Eight of these carry the round top deck of a robot above the floor of its electronics drum: 400 a year.

The two sheets are 3 mm thick and must be held 128 mm apart, face to face. Both have 4.5 mm holes for M4 × 12 screws, put in from below and from above, on a circle of 187.3 mm radius. The drum's wall has an inside radius of 193.5 mm. Along the wall, sensor holders leave 26 mm between them at each place.

The wall itself stops 0.3 mm below the deck and must not take load, so all eight have to be equally long. Deck equipment weighs 9.5 kg in all, and someone may lean a hand on it. The deck is taken off often for service, so the threads see much use.

Equal length matters most, because the wall beside these posts has only 0.3 mm of room before it would carry the deck. Each post is a sawn length of round 6061 bar, faced at both ends to 128 mm in the lathe, then drilled and tapped.

The 12 mm diameter nearly fills the space to the wall: the hole circle leaves 6.2 mm of radius and the post takes 6. It gives a broad seat under the sheets and 4 mm of metal round each M4 thread. Strength does not decide it. Even if one post took all 9.5 kg, 93 N on about 100 mm² is 1 MPa.

The M4 × 12 screws pass 3 mm of sheet and reach 9 mm into the post. The threads are 11 mm deep in 15 mm holes, so a screw never bottoms. Over two diameters of engagement suits aluminium threads that are often undone.

Both ends have a 0.5 mm chamfer.

CAD program (FreeCAD, mm):

```python
"""Post. Carries the deck"""

import FreeCAD as App
import Part
from FreeCAD import Vector

PLATE = 3
TAP_DRILL = {3: 2.5, 4: 3.3, 5: 4.2, 6: 5.0}
LEAD_IN = 0.5
DRUM_BOTTOM = 206
EDGE_THREAD, EDGE_DRILL = 11, 15
DECK_TOP = 340
FLOOR_TOP, DECK_UNDER = DRUM_BOTTOM + PLATE, DECK_TOP - PLATE
POST_L = DECK_UNDER - FLOOR_TOP
POST_D = 12

post = Part.makeCylinder(POST_D / 2, POST_L)
post = post.makeChamfer(LEAD_IN, [e for e in post.Edges if isinstance(e.Curve, Part.Circle)])
for end, inward in ((Vector(0, 0, POST_L), Vector(0, 0, -1)), (Vector(0, 0, 0), Vector(0, 0, 1))):
    post = post.cut(Part.makeCylinder(4 / 2, EDGE_THREAD, end, inward))
    post = post.cut(Part.makeCylinder(TAP_DRILL[4] / 2, EDGE_DRILL, end, inward))

result = post
Part.show(result)
```
